Two roll joints in a robot arm each need a hub between the motor's output and the next link, which clamps round it. Same hub at both, 800 a year. Heights are from the output face.

Output: six M4 threads on a 30 mm circle from 30°, a 3 mm dowel on it at 180°, and a 44 mm collar to centre on. Link: a clamp of 48 mm bore, from 3.5 mm in one joint and 3 mm in the other to 14 mm, and a hole for a 3 mm pin at 9 mm, at 270°. A lead with its plug on must pass the middle and needs 18 mm.

The hub also ends the travel. Two screw heads, 5.5 mm across, stand on the motor's case on a 57.2 mm circle and reach from -1.5 to 1.5 mm. From the 270° side in mid-travel they lie at ±132.9° in one joint and ±152.9° in the other, and must stop it at ±113° and ±133°. Peak torque is 37 N m.

In both joints the stop has to come 19.9° before the head's centre. On a 28.6 mm radius that is 9.75 mm, less half a head, so a lug 14 mm wide serves both. It reaches out to 30 mm radius and from -1 to 2.5 mm in height, which covers most of the head. Its flat side meets the head at a lever of √(28.6² − 9.75²) = 26.9 mm, so at 37 N m the motor presses it with 37 / 0.0269 = 1,380 N, about 28 MPa of shear over its 14 × 3.5 mm root. A joint that runs in at speed hits harder, and this sum doesn't cover that. So before the batch is made I run a loaded joint into both screws at full speed; if the lug cracks or a screw bends, the stop must be made stronger.

The rest is a turned cup in 6061-T6. I turn a full flange and mill it away except for the lug. A 1 mm recess centres the cup on the collar, and its 5 mm floor takes the six screws.

The 39 mm bore leaves room for the heads and a 4.5 mm wall for the link to clamp on. The wall also holds the pressed pin that keys the link. The floor's opening is 18 mm, for the plug.

CAD program (build123d, mm):

```python
"""Roll hub."""

import math
from collections import namedtuple
from types import SimpleNamespace as Sizes
from build123d import *

PRESS = 0.02  # interference of a ground pin in a reamed hole, on the diameter
LEAD = 0.3
PITCH = {2: 0.4, 2.5: 0.45, 3: 0.5, 4: 0.7}
CLEAR = {2: 2.4, 2.5: 2.9, 3: 3.4, 4: 4.5, 6: 8}
DOWEL = 3
CARRIER = 10
END_PLAY, SHIM = 0.15, 0.2  # beside each planet, and the spring-steel disc that keeps it off the aluminium
LOCK = Sizes(pitch=0.5, over=1, wall=1.2, notch=3, notch_depth=0.6)  # the ring that clamps the stack in a one-piece case; over: its thread above the ring gear's seat
ROTOR_BEARING = Sizes(name="6701", bore=12, outside=18, width=4, grams=3)
SHIELD_LIP = 1
WAVE = 0.5
BOARD_ROOM = 1.5  # under the driver board
BOARD_THICK = 1.2
GUIDE = Sizes(relief=0.3, bore=10, spigot=1, edge=0.5)  # the still bush over the tube's end, and its hollow for the output's magnet
FRAME_60 = dict(frame="60", flange=40, cross=51, collar=44, seal=48, bolts=15, bolt=4, pin=6, module=0.5, sun_pilot=8.8, sun_knurl=8.5, spider_d=42, stator=58, turns=2.2, shield=1.8,
                rear=48, ledge=51.5, case_end=57.3, length=59, lid_wall=1.5, skirt=53, board=52, board_screws=23, phases=21, phase_hole=4, hatch=34, lid_screw=2.5, lid_screws=range(0, 360, 60), lid_screw_at=2.4, case_screw=3,
                idler=Sizes(name="6705", bore=25, outside=32, width=4, grams=7), stub_bore=21, cross_grams=27, liner=5.5,
                window=20, rim_socket=22.5, out_angle=30)  # the first socket's mouth lies at the board's rim, behind the window; the second faces the axis from that angle


def actuator(name, d, stack, sun, planet, shift, face, ring_d, rated, peak, grams, fast_face=None, split=False, **more):
    """One size of actuator: an inner-rotor motor and two planetary stages of like teeth in one ring gear. rated, peak: the motor's torque in N m; shift: modules added to the sun and taken off planet and ring;
    fast_face: of the first stage, where it is the narrower; split: a case in two pieces."""
    a = Sizes(name=name, d=d, stack=stack, sun=sun, planet=planet, ring=sun + 2 * planet, shift=shift, face=face, ring_d=ring_d, torques=(rated, peak), grams=grams, split=split, **more)
    a.stage = 1 + a.ring / sun
    a.ratio = a.stage**2
    a.rated, a.peak = (round(t * a.ratio * GEAR_EFFICIENCY, 1) for t in a.torques)
    a.orbit = a.module * (sun + planet) / 2
    a.sun_tip, a.planet_tip = a.module * (sun + 2 + 2 * shift), a.module * (planet + 2 - 2 * shift)
    a.faces = {"slow": face, "fast": fast_face or face}
    a.rollers = {"slow": CARRIER + face, "fast": a.spider + a.faces["fast"]}  # each is pressed flush with its carrier's front
    a.slow = CARRIER + SHIM + END_PLAY  # front of the slow planets
    a.mid = a.slow + face + END_PLAY  # front of the floating carrier
    a.fast = a.mid + a.spider + END_PLAY  # front of the fast planets
    a.wall = a.fast + a.faces["fast"] + END_PLAY + SHIM  # front of the front shield
    a.lock = a.wall + a.shield  # its back
    a.core = (a.lock + a.rear - stack) / 2  # front of the stator's stack
    a.front_bearing = a.wall + SHIELD_LIP
    a.rear_bearing = a.rear - ROTOR_BEARING.width - WAVE  # the wave washer lies behind it
    a.spigot = a.stator + 1  # the bore that takes rear shield and lid
    a.thread = ring_d + LOCK.over
    a.shield_bore = ring_d if split else a.thread - LOCK.pitch  # the ring gear passes through it
    a.lid_screw_depth = a.ledge + a.lid_screw_at
    a.floor = a.ledge - BOARD_ROOM  # of the rear shield, and the end of the rotor shaft
    a.tube = a.ledge + BOARD_THICK - GUIDE.relief  # the turning tube ends inside the board's bore
    return a


GEAR_EFFICIENCY = 0.92
MEDIUM = actuator("6014", 63, stack=14, gap=40, yoke=33, coils=52, sun=19, planet=41, shift=0.6, face=5, spider=4, ring_d=54, rated=0.42, peak=1, grams=(148, 36), **FRAME_60)  # 39.9 : 1
HUB_LUG = Sizes(r=30, top=2.5, width=14)  # it meets the heads of two screws on the motor's case, in either joint
HUB = Sizes(d=48, bore=39, floor=5, length=14, pin_at=9, hole=18)  # the lead's plug passes the hole
Y = Vector(0, 1, 0)
Z = Vector(0, 0, 1)
Bore = namedtuple("Bore", "kind at along d depth thread sink", defaults=(0, 0))  # kind: drill, flat (a counterbore), ream or tap


def polar(r, angle, z=0):
    return Vector(r * math.cos(math.radians(angle)), r * math.sin(math.radians(angle)), z)


def around(count, first=0):
    return [first + 360 * k / count for k in range(count)]


def plain(at, along, d, depth, kind="drill", sink=0):
    return Bore(kind, Vector(at), Vector(along), d, depth, 0, sink)


def cutter(h):
    """What the tools take out of a hole."""
    r, core = h.d / 2, (h.d - PITCH[h.d] if h.kind == "tap" else h.d) / 2
    mouth = [(0, -0.6), (h.sink / 2, -0.6), (h.sink / 2, 0), (r, h.sink / 2 - r)] if h.sink else [(0, -0.6), (r, -0.6)]
    wall = [(r, h.thread), (core, h.thread), (core, h.depth)] if 0 < h.thread < h.depth else [(r, h.depth)]
    tip = (0, h.depth + (0 if h.kind == "flat" else 0.6 * core))
    outline = Face(Wire.make_polygon([(x, 0, z) for x, z in (*mouth, *wall, tip)]))
    return Solid.revolve(outline, 360, Axis.Z).moved(Plane(h.at, z_dir=h.along).location)


def drill(holes):
    for kind in ("flat", "drill", "ream", "tap"):
        if some := [cutter(h) for h in holes if h.kind == kind]:
            add(some, mode=Mode.SUBTRACT)


def chamfered(corners):
    """A half section from its corners (r, z) or (r, z, chamfer)."""
    points = []
    for before, (r, z, *size), after in zip(corners[-1:] + corners, corners, corners[1:] + corners[:1]):
        for other in (before, after) if size else ():
            f = size[0] / math.dist(other[:2], (r, z))
            points.append((r + (other[0] - r) * f, z + (other[1] - z) * f))
        points += [] if size else [(r, z)]
    return points


def turn(section, mode=Mode.ADD, axis=Axis.Z):
    """Revolves a half section of (r, along) points about Z or X."""
    points = [(r, 0, s) if axis == Axis.Z else (s, r, 0) for r, s in section]
    revolve(Face(Wire.make_polygon(points)), axis, mode=mode)


def bolt_circle(a, z=0):
    return [polar(a.bolts, t, z) for t in around(6, 30)]


def dowel_place(a, z=0):
    return polar(a.bolts, 180, z)


PILOT = 1  # how deep a link sits over an output collar


def hub_section():
    """With a full flange, of which the stop's lug is left."""
    return chamfered([(HUB.hole / 2, 0, LEAD), (MEDIUM.collar / 2, 0), (MEDIUM.collar / 2, -PILOT, LEAD), (HUB_LUG.r, -PILOT), (HUB_LUG.r, HUB_LUG.top), (HUB.d / 2, HUB_LUG.top), (HUB.d / 2, HUB.length, 0.5),
                      (HUB.bore / 2, HUB.length, LEAD), (HUB.bore / 2, HUB.floor), (HUB.hole / 2, HUB.floor, LEAD)])


def hub_outline():
    with BuildSketch(mode=Mode.PRIVATE) as outline:
        Rectangle(HUB_LUG.width, HUB_LUG.r + 1, align=(Align.CENTER, Align.MAX))
        Circle(HUB_LUG.r, mode=Mode.INTERSECT)
        Circle(HUB.d / 2)
        fillet([v for v in outline.vertices() if v.Y < -1 and abs(math.hypot(v.X, v.Y) - HUB.d / 2) < 0.01], 2.1)
    return outline.sketch


def hub_holes():
    return [*(plain(p, Z, CLEAR[4], HUB.floor + 1) for p in bolt_circle(MEDIUM)), plain(dowel_place(MEDIUM), Z, DOWEL + 0.05, HUB.floor + 1, "ream"),
            plain((0, -HUB.d / 2, HUB.pin_at), Y, DOWEL - PRESS, (HUB.d - HUB.bore) / 2 + 1, "ream")]


outline = hub_outline()
with BuildPart() as hub:
    turn(hub_section())
    extrude(outline, amount=HUB.length, both=True, mode=Mode.INTERSECT)
    drill(hub_holes())

result = hub.part
```
